Two aluminium levers share one steel post in the thumb drive of an artificial hand, and they need a common bearing.

The post is 4.96 mm in diameter, hardened and ground. Measure up from the lower face of the lower lever. That lever has a 7.00 mm bore and occupies 0 to 5.0 mm. The upper one, also bored 7.00 mm, occupies 5.1 to 13.25 mm. The bearing must be fixed in the upper lever and turn with it on the post. The lower lever must stay free to turn by 16° against the upper.

Together the levers load the post with up to 260 N sideways, at different heights, so tilt matters. Motion is slow and greased, 100,000 grasps between overhauls. The lower lever has to slide on after the upper is in place. We need 13 a year.

Both bores are 7.00 mm, yet one must grip and the other run, so the outside has two diameters. The upper 8 mm or so is 7.04 mm, a press fit. The lower 5.1 mm is 6.96 mm, which gives the lower lever 0.04 mm of play. The change lies at the gap between the levers, and a 0.3 mm cone leads into the press fit.

A single bush, 13.25 mm long, serves both levers. Its full length on the post resists the tilt from loads at different heights better than two short bushes would. The mean pressure is low: 260/(5 × 13.25) = 4 N/mm².

The bore is 5.03 mm, 0.07 mm over the post before pressing; the press fit takes up a part of that. Phosphor bronze suits slow, greased motion against hardened steel. Every face is round, so the bush is turned from bar. A 0.3 mm chamfer at the lower end lets the second lever slide on.

The part in CadQuery (millimetres):

```python
"""Bell bush. Pressed into the bell crank; the relief lever turns on its lower end."""

import cadquery as cq

RUN = 0.03
SHAFT_PLAY = 0.04
PRESS = 0.04
LEVER_SHEET = 1.9
LAYER = 2
LEAD_IN = 0.3
TRAIN_Z = 11.15
BELL_Z = 24.5
POST = 5
POST_BUSH = (7, 10)
RELIEF_HUB = (10, 5)


def lathe(outline):
    return cq.Workplane("XZ").polyline(outline).close().revolve(360, (0, 0), (0, 1))


BELL_BOTTOM, BELL_TOP = TRAIN_Z + LAYER / 2 + 0.05, BELL_Z + LEVER_SHEET / 2
BELL_FOOT = BELL_BOTTOM + RELIEF_HUB[1] + 0.1  # the underside of the bell crank's hub

bore, seat, journal = (POST + RUN) / 2, (POST_BUSH[0] + PRESS) / 2, (POST_BUSH[0] - SHAFT_PLAY) / 2
step, high = BELL_FOOT - BELL_BOTTOM, BELL_TOP - BELL_BOTTOM

result = lathe([
    (bore, 0),
    (journal - LEAD_IN, 0),
    (journal, LEAD_IN),
    (journal, step),
    (seat, step + LEAD_IN),
    (seat, high),
    (bore, high),
])
```
